We need the piece that hangs the waist motor in the base of a bench robot, 400 a year. The motor stands upright with its shaft up. Measure from the shaft's centre, with x toward the driven pulley, whose axis is at x = 48 mm.

The motor has a 60 mm square flange, a Ø50 pilot and four M4 threads on a Ø70 circle, on the diagonals. The base casting offers four downward-facing M4 threads at x = 12 and 27, y = ±37; their faces lie 3 mm above the motor's flange.

The belt runs 14 mm above the motor's flange and pulls with up to 150 N. It has no tensioner, so the motor must shift 1.5 mm either way along x. Motor and plate go in together through a window 99 mm wide. The motor weighs 0.9 kg. Dry, indoors.

The motor's flange and the casting's faces are parallel and 3 mm apart, so a flat laser-cut plate of 3 mm zinc-plated DC01 between them does the job with no bends and no tooling.

The motor's pilot sits in a 50.2 mm hole, with four 4.5 mm holes on the Ø70 circle. The four holes toward the casting are slots, 4.5 mm wide with 3 mm between end centres; that gives the 1.5 mm each way and makes the plate the belt tensioner.

The belt tries to tilt the motor with 150 N × 14 mm = 2.1 N m. At x = 12 the pilot hole and two slots leave about 35 mm of width. At 3 mm thick that is 52 mm³ of section modulus, so 40 MPa, which mild steel bears easily.

The outline is 66 × 88 mm. It leaves at least 3.25 mm of metal round the slots and passes the 99 mm window.

The part in FreeCAD (millimetres):

```python
"""J1 motor plate."""

import math
import FreeCAD as App
import Part
from FreeCAD import Vector

CLEAR = {2: 2.4, 2.5: 2.9, 3: 3.4, 4: 4.5, 5: 5.5}


def circle(z, pcd, count, start=0):
    """Places on a bolt circle."""
    angles = [math.radians(start + 360 * k / count) for k in range(count)]
    return [Vector(pcd / 2 * math.cos(a), pcd / 2 * math.sin(a), z) for a in angles]


# Motor
pilot, pcd, motor_screw = 50, 70, 4

# Plate
x, half, corner, t = (-32, 34), 44, 4, 3
slots = [(x, y) for x in (12, 27) for y in (-37, 37)]
plate_screw = 4
SLOT_TRAVEL = 3


def drilled(places, d, depth):
    """Holes from each place into the work."""
    return [Part.makeCylinder(d / 2, depth, at, Vector(0, 0, -1)) for at in places]


def slot(x, y, travel, d, depth):
    a, r = travel / 2, d / 2
    wire = Part.Wire([
        Part.LineSegment(Vector(x - a, y - r, 0), Vector(x + a, y - r, 0)).toShape(),
        Part.Arc(Vector(x + a, y - r, 0), Vector(x + a + r, y, 0), Vector(x + a, y + r, 0)).toShape(),
        Part.LineSegment(Vector(x + a, y + r, 0), Vector(x - a, y + r, 0)).toShape(),
        Part.Arc(Vector(x - a, y + r, 0), Vector(x - a - r, y, 0), Vector(x - a, y - r, 0)).toShape(),
    ])
    return Part.Face(wire).extrude(Vector(0, 0, depth))


plate = Part.makeBox(x[1] - x[0], 2 * half, t, Vector(x[0], -half, 0))
plate = plate.makeFillet(corner, [e for e in plate.Edges if e.BoundBox.ZLength > t / 2])

cuts = [Part.makeCylinder(pilot / 2 + 0.1, t)]
cuts += [slot(sx, sy, SLOT_TRAVEL, CLEAR[plate_screw], t) for sx, sy in slots]
bolts = circle(t, pcd, 4, 45)
cuts += drilled(bolts, CLEAR[motor_screw], t)

result = plate.cut(cuts)
Part.show(result)
```
